This is the front wall of the hood over a tunnel robot's drive. It closes the hood's end and carries the forward camera.

Datum: middle of the lower edge.

- The hood is bent from 2.28 mm 5052 sheet. Outside it is 214 mm wide up to 72 mm, then slopes in to 110 mm wide at 138 mm. Its bends are 4.8 mm in radius outside.
- Camera axis 46 mm up. Its 38 mm snout looks through the wall. Four M3 screws on a 64 mm circle join camera, wall and an outer lens ring.
- A 90 mm bezel surrounds the ring, with four M3 threads on an 83 mm circle. Both sets lie at 45°.
- Two panes are bonded behind the lower corners. Each laps 3 mm round a triangle with corners (66, 4), (100, 4) and (100, 56), mirrored.
- The 200 W motor inside needs air.
- The camera weighs 210 g. 60 a year.

Everything here lies in one plane, so the wall is a flat laser-cut blank. I take the hood's own 5052 in 2.28 mm, because the two are welded edge to edge and equal thicknesses heat evenly. The outline repeats the hood's outer section, including the 4.8 mm corners, so the seam can be dressed flush.

The camera's opening is 42 mm, 2 mm clear of the snout all round. Eight 3.4 mm holes take the two sets of M3 screws.

Air enters through a curved slot on each side of the bezel. The slots are 4 mm wide on a 49 mm radius, so their inner edges stay 2 mm outside the bezel and it can't cover them.

The triangular openings have 1 mm corner radii. Their edges leave the panes the full 3 mm lap inside the hood's walls.

The model, in CadQuery:

```python
"""Hood front."""

import math
import cadquery as cq

CLEAR = {2: 2.4, 3: 3.4, 4: 4.5, 5: 5.5, 6: 6.6, 8: 9, 10: 11, 12: 13.5}


def ring_of(d, count, start=0):
    turns = [math.radians(start + 360 * k / count) for k in range(count)]
    return [(d / 2 * math.cos(a), d / 2 * math.sin(a)) for a in turns]


HOOD_W, HOOD_H, HOOD_SIDE, HOOD_TOP = 214, 138, 72, 110
HOOD_T = 2.28
HOOD_R = 2.5
CORNER_WINDOW = [(66, 4), (100, 4), (100, 56)]
LENS_H = 46
LENS_VENT_R, LENS_VENT_W, LENS_VENT_ARC = 49, 4, (-45, 65)  # a curved slot on each side of the bezel: its start and sweep in degrees
BEZEL_SCREWS = ring_of(83, 4, 45)
LENS_SCREWS = ring_of(64, 4, 45)
LENS_HOLE = 42
HOOD_LINE = [(HOOD_W / 2, 0), (HOOD_W / 2, HOOD_SIDE), (HOOD_TOP / 2, HOOD_H), (-HOOD_TOP / 2, HOOD_H), (-HOOD_W / 2, HOOD_SIDE), (-HOOD_W / 2, 0)]


def vent_arc(r):
    start, sweep = LENS_VENT_ARC
    turns = [math.radians(start + sweep * k / 2) for k in range(3)]
    return [(r * math.cos(a), r * math.sin(a)) for a in turns]


windows = cq.Workplane("XY").polyline(CORNER_WINDOW).close().extrude(HOOD_T).edges("|Z").fillet(1)

outer = vent_arc(LENS_VENT_R + LENS_VENT_W / 2)
inner = vent_arc(LENS_VENT_R - LENS_VENT_W / 2)
vent = (
    cq.Workplane("XY", origin=(0, LENS_H, 0))
    .moveTo(*outer[0])
    .threePointArc(outer[1], outer[2])
    .tangentArcPoint(inner[2], relative=False)
    .threePointArc(inner[1], inner[0])
    .tangentArcPoint(outer[0], relative=False)
    .close()
    .extrude(HOOD_T)
)

front = (
    cq.Workplane("XY")
    .polyline(HOOD_LINE)
    .close()
    .extrude(HOOD_T)
    .edges("|Z")
    .edges("not <Y")
    .fillet(HOOD_R + HOOD_T)
)
for opening in (windows, vent):
    front = front.cut(opening).cut(opening.mirror("YZ"))

front = (
    front.faces(">Z")
    .workplane(origin=(0, LENS_H, 0))
    .hole(LENS_HOLE)
    .pushPoints(BEZEL_SCREWS + LENS_SCREWS)
    .hole(CLEAR[3])
)

result = front
```
